- Sits under one level of a delivery cabin; holds two door drives and props the goods compartment.
- Datum: the tray's underside; x from the middle, y rearward from the drive axle.
- Side walls of the cabin at x = ±181: M4 screws come in at y = -100 and 35, z = 16.
- Gearmotors hang below, with 8 mm shafts at (±140, -53), and M3 screws 9 mm to each side in x, at y = -62 and -29.
- Each crank turns above the tray and ends on two studs with 7.1 mm shanks, at (±156.3, -19.8) and (±137.1, -89.9). Slipping, a drive presses a stud with 90 N.
- A sensor for each crank: M3 at (±151.8, -1.7) and (±157.8, 8.7).
- The compartment's flat floor, 266 mm wide, rests at z = 21 near y = 60 with up to 100 N. A rib 4 mm deep and up to 19 wide runs under its middle; the compartment slides in from behind.
- 4,000 a year.

Motors, studs and sensors must keep their places to each other for the doors to shut, so they all share one laser-cut floor. I bend it from 2 mm 5052 aluminium.

The sides turn up 25 mm and carry pressed-in M4 nuts, since the screws come from outside the cabin. The studs are pressed into 7.1 mm holes beside each crank. The motor shafts pass through 12 mm holes with room to spare; the screws place the motors.

The rear edge turns up to 21 mm and props the compartment. It is 266 mm long, as wide as the flat floor above. A notch 24 mm wide lets the rib through and leaves 16 mm of height there. Taking 100 N spread over these 266 mm, in the middle of a 362 mm span, the moment is 50 N × (181 − 66.5) mm = 5.7 N m; the upright alone has 2 × 16² / 6 = 85 mm³ at the notch, so it sees 67 MPa, well below the alloy's yield.

CAD program (FreeCAD, mm):

```python
"""Drive tray. Carries a level's two door motors; the liner rests on its rear flange. z from its underside."""

import math
import FreeCAD as App
import Part
from FreeCAD import Vector

CLEAR = {3: 3.4, 4: 4.5, 5: 5.5, 6: 6.6, 8: 9, 10: 11}  # ISO 273, medium
HINGE_X, HINGE_Y = 176, -157
SIDES = (1, -1)
UP = Vector(0, 0, 1)
LEFT = Vector(-1, 0, 0)


def around(dx, dy, x=0, y=0):
    """The four corners dx and dy from a centre."""
    return [(x + i * dx, y + j * dy) for j in (-1, 1) for i in SIDES]


def both(points):
    """Points on the right, then their mirror images on the left."""
    return [(s * x, *rest) for s in SIDES for x, *rest in points]


def polar(length, angle):
    return Vector(length * math.cos(math.radians(angle)), length * math.sin(math.radians(angle)), 0)


SHEET = 2
FRAME_X = 183
FRAME_FRONT = -126
LINER_X = 157
LINER_R = 24
LINER_UP = 21
GROOVE = 4
DOOR_SWING = 100
CRANK_R = 34
CRANK_SHUT = 87
CRANK_W = 22
DOOR_MOTOR_X, DOOR_MOTOR_Y, DOOR_MOTOR_HOLES = 140, -53, around(9, 16.5, 0, 7.5)
HINGE, CRANK_AXIS = Vector(HINGE_X, HINGE_Y, 0), Vector(DOOR_MOTOR_X, DOOR_MOTOR_Y, 0)
THROW = 40, 149  # from the hinge to the door's link pin: length and angle
CRANK_PIN = CRANK_AXIS + polar(CRANK_R, CRANK_SHUT)
LINK = HINGE + polar(*THROW) - CRANK_PIN
OPEN_REACH = HINGE + polar(THROW[0], THROW[1] + DOOR_SWING) - CRANK_AXIS
CRANK_OPEN = math.degrees(math.atan2(OPEN_REACH.y, OPEN_REACH.x)
                          - math.acos((OPEN_REACH.Length ** 2 + CRANK_R ** 2 - LINK.Length ** 2) / (2 * OPEN_REACH.Length * CRANK_R))) % 360
STOP_D = 7.1
CRANK_STOPS = both([tuple(CRANK_AXIS + polar(CRANK_R, angle) + polar((CRANK_W + STOP_D) / 2, angle + side))[:2] for angle, side in ((CRANK_SHUT, -90), (CRANK_OPEN, 90))])
DOOR_SENSOR, DOOR_SENSOR_TURN, DOOR_SENSOR_HOLE_X = (28, 10, 8), 60, 6  # sees the crank's end once it is past centre
DOOR_SENSOR_AT = CRANK_PIN + polar((CRANK_W + DOOR_SENSOR[0]) / 2 + 1, DOOR_SENSOR_TURN)
DOOR_SENSOR_SCREWS = both([tuple(DOOR_SENSOR_AT + polar(s * DOOR_SENSOR_HOLE_X, DOOR_SENSOR_TURN))[:2] for s in SIDES])
TRAY_BACK, TRAY_HOLES = 60, [(-100, 16), (35, 16)]
CLINCH_D = {3: 4.2, 4: 5.4}


def level(points, z):
    return [(x, y, z) for x, y in points]


def sideways(points, x):
    return [(x, y, z) for y, z in points]


def holes(d, points, way, depth):
    return [Part.makeCylinder(d / 2, depth, Vector(*p), way) for p in points]


def polygon(corners):
    """Corners are (x, y, z) or (x, y, z, radius); the rounded ones are right angles."""
    points = [Vector(*c[:3]) for c in corners]
    edges, ends = [], []
    for c, before, p, after in zip(corners, [points[-1], *points], points, [*points[1:], points[0]]):
        r = c[3] if len(c) == 4 else 0
        a, b = (before - p).normalize() * r, (after - p).normalize() * r
        if r:
            edges.append(Part.Arc(p + a, p + (a + b) * (1 - math.sqrt(0.5)), p + b).toShape())
        ends.append((p + a, p + b))
    for (_, start), (end, _) in zip(ends, [*ends[1:], ends[0]]):
        edges.append(Part.LineSegment(start, end).toShape())
    return Part.Face(Part.Wire(Part.sortEdges(edges)[0]))


def shifted(points, x=0, y=0):
    return [(u + x, v + y) for u, v in points]


DOOR_MOTOR_SCREWS = both(shifted(DOOR_MOTOR_HOLES, DOOR_MOTOR_X, DOOR_MOTOR_Y))

x, rest = FRAME_X - SHEET, LINER_UP

# floor and side flanges, bent at an inner radius of SHEET
inner, back = x - SHEET, TRAY_BACK - 8
tray = polygon([
    (-x, back, 25), (-x, back, 0, 2 * SHEET), (x, back, 0, 2 * SHEET), (x, back, 25),
    (inner, back, 25), (inner, back, SHEET, SHEET), (-inner, back, SHEET, SHEET), (-inner, back, 25),
]).extrude(Vector(0, FRAME_FRONT + 8 - back, 0))

# rear flange
end, inner = LINER_X - LINER_R, TRAY_BACK - SHEET
flange = polygon([
    (-end, 0, 0), (-end, TRAY_BACK, 0, 2 * SHEET), (-end, TRAY_BACK, rest),
    (-end, inner, rest), (-end, inner, SHEET, SHEET), (-end, 0, SHEET),
]).extrude(Vector(2 * end, 0, 0))
tray = tray.fuse(flange).removeSplitter()

notch = polygon([
    (-12, TRAY_BACK, rest - GROOVE - 1, 2), (12, TRAY_BACK, rest - GROOVE - 1, 2),
    (12, TRAY_BACK, rest + 5, 2), (-12, TRAY_BACK, rest + 5, 2),
]).extrude(Vector(0, -SHEET, 0))

tray = tray.cut([
    notch,
    *holes(12, both([(DOOR_MOTOR_X, DOOR_MOTOR_Y, 0)]), UP, SHEET),
    *holes(CLEAR[3], level(DOOR_MOTOR_SCREWS + DOOR_SENSOR_SCREWS, 0), UP, SHEET),
    *holes(STOP_D, level(CRANK_STOPS, 0), UP, SHEET),
    *holes(CLINCH_D[4], sideways(TRAY_HOLES, x), LEFT, 2 * x),
])

result = tray.removeSplitter()
Part.show(result)
```
